A rover's air sensors must breathe outside air and not the warm air of the bay they stand in. From a centre point on the bay's floor, in mm: outside air comes up through a window at y −41.6, under a foam filter 53.2 × 20 and 10 thick. Two sensor boards, 20 × 40, stand side by side about y −9.7. A heated gas sensor, 40 × 40, stands at y 31. All stay under 13 high.

A fan, 40 square and 10 thick with holes at 32 × 32, blows upward into the bay from above the gas sensor. The sensors' leads leave toward −x near y 25. M3 clearance holes in the 6 mm floor lie at (±24.5, 0). There is room for 60 across, 116 along and 65 up to the deck, fan included, but an antenna's lead crosses above the fan, 39.4 from the floor. Ten a year.

One thin box, open below, does the separating. It is a PETG print with 1.4 mm walls, 56 × 106 × 28 mm outside, and the fan sits on its roof over a 37.4 mm hole. The fan's top is 38 mm up, only 1.4 mm under the antenna's lead, so the lead is taped to the roof beside the fan, clear of the blades. The fan sucks, so any gap under the rim lets in a little bay air, and the rim must sit flat on the floor.

Inside, the filter fits between three outer walls and a cross wall 11.4 mm high. Air rises through the foam, passes over that wall and runs along the sensors to the fan, with the heated one last. Two ribs hang 16.6 mm from the roof and hold the foam down.

Two full-height bosses take screws from below the floor, and four shorter ones take the fan, all with 2.3 mm pilots for thread-forming screws. A notch 9 mm wide and 12 mm high lets the leads out close to the fan, so bay air that enters there misses the first two sensors. It would reach the gas sensor, though: round three 2 mm leads, the bare notch leaves some 99 mm² open. So a plug of soft closed-cell foam, 10 × 13 mm and 6 mm thick, slit for the leads, fills it. The plug is 1 mm over size each way and holds by its own squeeze; it is pressed in from outside once the hood is screwed down. Plug and tape are fitted by hand, and the model below shows the hood alone. The hood prints on its roof.

CAD program (CadQuery, mm):

```python
"""Sensor hood. Stands on the floor, at z = 0, and shuts the sensors off from the bay. The fan draws outside air through the filter, over a low wall and then over the sensors; a soft foam plug, 10 x 13 x 6, fills the notch round their leads."""

import cadquery as cq

PILOT_D, PILOT_L, PILOT_BOSS = 2.3, 9.5, 7  # for a 2.9 mm thread-forming screw
LEAD_IN = 0.4
HOOD = (56, 106, 28)
HOOD_WALL = 1.4
HOOD_ROOM = (HOOD[0] - 2 * HOOD_WALL, HOOD[1] - 2 * HOOD_WALL, HOOD[2] - HOOD_WALL)
FILTER = (HOOD_ROOM[0], 20, 10)
FILTER_RIBS = 2
FILTER_Y = (FILTER[1] - HOOD_ROOM[1]) / 2  # along the hood, as are the next
INTAKE_Y = 31
HOOD_NOTCH_Y = 25
HOOD_NOTCH = (9, 12)
FAN_PITCH = 32
FAN_BORE = 37.4
UP = (True, True, False)
SIDES = (-1, 1)


def grid(pitch, centre=(0, 0)):
    return [(centre[0] + i * pitch[0] / 2, centre[1] + j * pitch[1] / 2) for i in SIDES for j in SIDES]


FAN_HOLES = grid((FAN_PITCH, FAN_PITCH))
HOOD_BOSSES = [(s * (HOOD[0] - PILOT_BOSS) / 2, 0) for s in SIDES]

width, length, height = HOOD_ROOM
wall = cq.Workplane("XY", origin=(0, FILTER_Y + (FILTER[1] + HOOD_WALL) / 2, 0)).box(
    width, HOOD_WALL, FILTER[2] + HOOD_WALL, centered=UP
)
ribs = (
    cq.Workplane("XY", origin=(0, FILTER_Y + HOOD_WALL / 2, FILTER[2]))
    .rarray(width / (FILTER_RIBS + 1), 1, FILTER_RIBS, 1)
    .rect(HOOD_WALL, FILTER[1] + HOOD_WALL)
    .extrude(height - FILTER[2])  # hold the filter down
)
bosses = (
    cq.Workplane("XY")
    .pushPoints(HOOD_BOSSES)
    .circle(PILOT_BOSS / 2)
    .extrude(height)
    .pushPoints(HOOD_BOSSES)
    .rect(PILOT_BOSS, PILOT_BOSS / 2)
    .extrude(height)
)
notch = cq.Workplane("XY", origin=(-width / 2, HOOD_NOTCH_Y, 0)).box(
    2 * HOOD_WALL, *HOOD_NOTCH, centered=UP
)  # for the sensors' leads

hood = (
    cq.Workplane("XY")
    .box(*HOOD, centered=UP)
    .edges("|Z")
    .fillet(HOOD_WALL)
    .cut(cq.Workplane("XY").box(*HOOD_ROOM, centered=UP))
    .union(wall)
    .union(ribs)
    .union(bosses)
)
hood = (
    hood.faces("<Z")
    .workplane(origin=(0, 0, 0))
    .pushPoints(HOOD_BOSSES)
    .cskHole(PILOT_D, PILOT_D + 2 * LEAD_IN, 90, PILOT_L)
)
hood = (
    hood.faces(">Z")
    .workplane(origin=(0, INTAKE_Y, HOOD[2]))
    .hole(FAN_BORE, HOOD_WALL)
    .pushPoints(FAN_HOLES)
    .circle(PILOT_BOSS / 2)
    .extrude(-PILOT_L)
    .pushPoints(FAN_HOLES)
    .hole(PILOT_D, PILOT_L)
)

result = hood.cut(notch)
```
